Grit is what wears out a wiper drive's greased ball joints. This part closes the gap behind each of three sockets. Heights are from the ball's centre, negative towards the stud's root.

- The socket offers a rim, 16.3 mm across, from -2.75 to -4.5, below a flange at least 24 mm across. At two joints only two opposite sectors of the rim reach this width.
- At -9.5 lies a flat face, at least 25 mm across and centred on the ball. It is plated steel at two joints and acetal at the third.
- At the steel faces the stud's collar, 15 mm across, rises up to 2.8 mm.
- The socket turns against the face, through full circles on the crank's own face, at up to 65 turns a minute, and tilts slightly.
- The part must stay on the socket by itself and push it off the ball with no more than 20 N.
- Grease inside; water, salt and ozone outside; -30 to +80 °C.
- 150,000 a year, the same at all three joints.

One end must hold and the other must slide, so the wall changes along the part. The cuff is 2.6 mm thick with a 15.3 mm bore. Spread by 1 mm over the socket's rim, it grips there and turns with the socket; its hold on the two broken rims must be tested.

From the cuff a skirt widens to 22 mm at its foot, where the wall is down to 1 mm. It is moulded 0.8 mm longer than the gap, so it always presses on the face and follows small tilts. The thin wall keeps that push low; 19 N at most is the estimate, still to be measured. The foot is 20 mm across inside and clears the 15 mm collar.

Chloroprene rubber stands both grease and weather; EPDM would swell in mineral grease. The part is compression moulded, with the parting kept off the sealing foot.

The part in CadQuery (millimetres):

```python
"""Boot. The cuff is stretched over the socket's lip, and the skirt presses on the face behind."""

import cadquery as cq

BALL_HEIGHT = 9.5
SOCKET_REAR_T = 1.5
LIP_DEPTH = 4.5
BOOT_D, BOOT_BORE, BOOT_CUFF_D, BOOT_WALL, RUBBER_GRIP = 22, 15.3, 20.5, 1, 0.8
ROD_T = 2.5


def rounded(corners):
    """A sketch from corners (x, y, radius)."""
    points = [corner[:2] for corner in corners]
    sketch = cq.Sketch().polygon(points + points[:1])
    for x, y, radius in corners:
        if radius:
            sketch = sketch.vertices(cq.selectors.NearestToPointSelector((x, y, 0))).fillet(radius).reset()
    return sketch


def turned(corners):
    """A solid about z from corners (r, z, radius)."""
    return cq.Workplane("XZ").placeSketch(rounded(corners)).revolve(360, (0, 0, 0), (0, 1, 0))


top, foot = -ROD_T / 2 - SOCKET_REAR_T, -BALL_HEIGHT - RUBBER_GRIP

result = turned([(BOOT_D / 2 - BOOT_WALL, foot, 0.3), (BOOT_D / 2, foot, 0.3), (BOOT_CUFF_D / 2, -LIP_DEPTH, 0.5), (BOOT_CUFF_D / 2, top, 0.3),
               (BOOT_BORE / 2, top, 0), (BOOT_BORE / 2, -LIP_DEPTH, 0.5)])
```
